Turns and carries the disc of a butterfly valve. Heights are from the pipe axis.

- Disc hub: z ±59.5, crossed by a 1:50 taper pin, 8 × 40 mm, at z 28.
- Bearings: z ±79 to ±98, bore 19.032 to 19.114 mm.
- Seat holes: rubber, 18.4 mm, just outside the hub; the stem slides through them from above.
- Blind bore ends at z -104.
- O-ring 19 × 3.5 mm at z 165, fitted from above.
- Circlip DIN 471 19 × 1.2, bearing upward on a washer at z 181.
- Drive: 14 mm square socket to ISO 5211, from z 193 up to z 222, in a handle that stands on a 3 mm plate on the flange face at z 190.

The disc puts 18.8 kN across the stem, 10% more on test. Torque is 60 N m, and up to 785 N pushes the stem out. Whoever refits the handle must be able to see how the disc stands. Damp, slightly corrosive; 3,000 a year.

Each bearing takes 9.4 kN, centred 29 mm from the hub, so the stem sees 273 N m. At 19.01 mm diameter that is 405 MPa, or 445 on test. I choose 420 stainless bar bought quenched and tempered, with a yield of 600 MPa, so nothing is hardened after machining. The shank is ground, which suits the bearings and the O-ring.

The square is 13.9 mm across flats and starts 3 mm below the flange face. Torque gives 60,000 / (0.208 × 13.9³) = 107 MPa in the full square; even a 13.9 mm round would see only 114. A socket to ISO 5211 need be only 18.1 mm across its corners, so a square with corners at the shank's 19 mm might not enter the handle. I therefore turn it to 18 mm across the corners.

Under the square the stem narrows to 17 mm and grows to full size over 3 mm, with a rounded end, so the O-ring slides on uncut. Both ends taper to 17 mm too, for the bushes and the rubber. The pin hole is countersunk to 10.5 mm so that its edge does not cut the seat holes; its rim may yield locally. A 2 mm groove across the top lies along the disc.

The part in FreeCAD (millimetres):

```python
"""Stem."""

import FreeCAD as App
import Part
from FreeCAD import Vector

TOP = 190
RECESS_H = 3
PIN_Z = 28
PIN_D, PIN_L, PIN_TAPER = 8, 40, 1 / 50  # ISO 2339 taper pin, large end to the front
PIN_GRIP = 0.02
PIN_LEAD_D = 10.5
STEM_D = 19.01
STEM_END, STEM_OUT, STEM_LEAD, STEM_CHAMFER, MARK_W, MARK_DEPTH = 101, 30, 3, 1, 2, 1
SQUARE, SQUARE_PLAY = 14, 0.1  # ISO 5211 F07 square drive
SQUARE_CORNERS = 18  # the socket need be only 18.1 across its corners
LEAD_R = 3
GROOVE_W = 1.3
CLIP_MARGIN = 2.5
END_PLAY = 0.2
STEM_GROOVE_D = 18
THRUST_T = 2
BORE_GROOVE_DEPTH = RECESS_H + CLIP_MARGIN + GROOVE_W  # depths under the top flange, to the lower flank
STEM_GROOVE_DEPTH = BORE_GROOVE_DEPTH + END_PLAY + THRUST_T + GROOVE_W


def pin_radius(y):
    """Of the taper hole through disc and stem, which widens toward the front."""
    return (PIN_D - PIN_GRIP + (PIN_L / 2 - y) * PIN_TAPER) / 2


r, shoulder, top = STEM_D / 2, TOP - RECESS_H, TOP + STEM_OUT
groove = TOP - STEM_GROOVE_DEPTH

# A lead-in at each end, and a rounded one that takes the O-ring from the square onto the shank
profile = [
    (0, -STEM_END), (r - STEM_CHAMFER, -STEM_END), (r, STEM_LEAD - STEM_END),
    (r, groove), (STEM_GROOVE_D / 2, groove),
    (STEM_GROOVE_D / 2, groove + GROOVE_W), (r, groove + GROOVE_W),
    (r, shoulder - STEM_LEAD), (r - STEM_CHAMFER, shoulder), (SQUARE_CORNERS / 2, shoulder + STEM_LEAD),
    (SQUARE_CORNERS / 2, top - STEM_LEAD), (r - STEM_CHAMFER, top), (0, top),
    (0, -STEM_END),
]
wire = Part.makePolygon([Vector(x, 0, z) for x, z in profile])
stem = Part.Face(wire).revolve(Vector(0, 0, 0), Vector(0, 0, 1), 360)
lead_centre = Vector(0, 0, shoulder - STEM_LEAD)
lead_edges = [e for e in stem.Edges if (e.CenterOfMass - lead_centre).Length < 0.001]
stem = stem.makeFillet(LEAD_R, lead_edges)

# The square runs down to 3 mm below the flange face
side_length = SQUARE - SQUARE_PLAY
square = Part.makeBox(
    side_length, side_length, STEM_OUT + RECESS_H,
    Vector(-side_length / 2, -side_length / 2, shoulder),
)
around = Part.makeCylinder(STEM_D, STEM_OUT + RECESS_H, Vector(0, 0, shoulder))
stem = stem.cut(around.cut(square))

# A groove in the end shows how the disc stands
stem = stem.cut(Part.makeBox(
    STEM_D, MARK_W, MARK_DEPTH,
    Vector(-STEM_D / 2, -MARK_W / 2, top - MARK_DEPTH),
))

# Taper hole, countersunk so that it passes the seat without cutting it
stem = stem.cut(Part.makeCone(
    pin_radius(PIN_L / 2), pin_radius(-PIN_L / 2), PIN_L,
    Vector(0, PIN_L / 2, PIN_Z), Vector(0, -1, 0),
))
for side in (-1, 1):
    stem = stem.cut(Part.makeCone(
        PIN_LEAD_D / 2, 0, PIN_LEAD_D / 2,
        Vector(0, side * r, PIN_Z), Vector(0, -side, 0),
    ))

result = stem
Part.show(result)
```
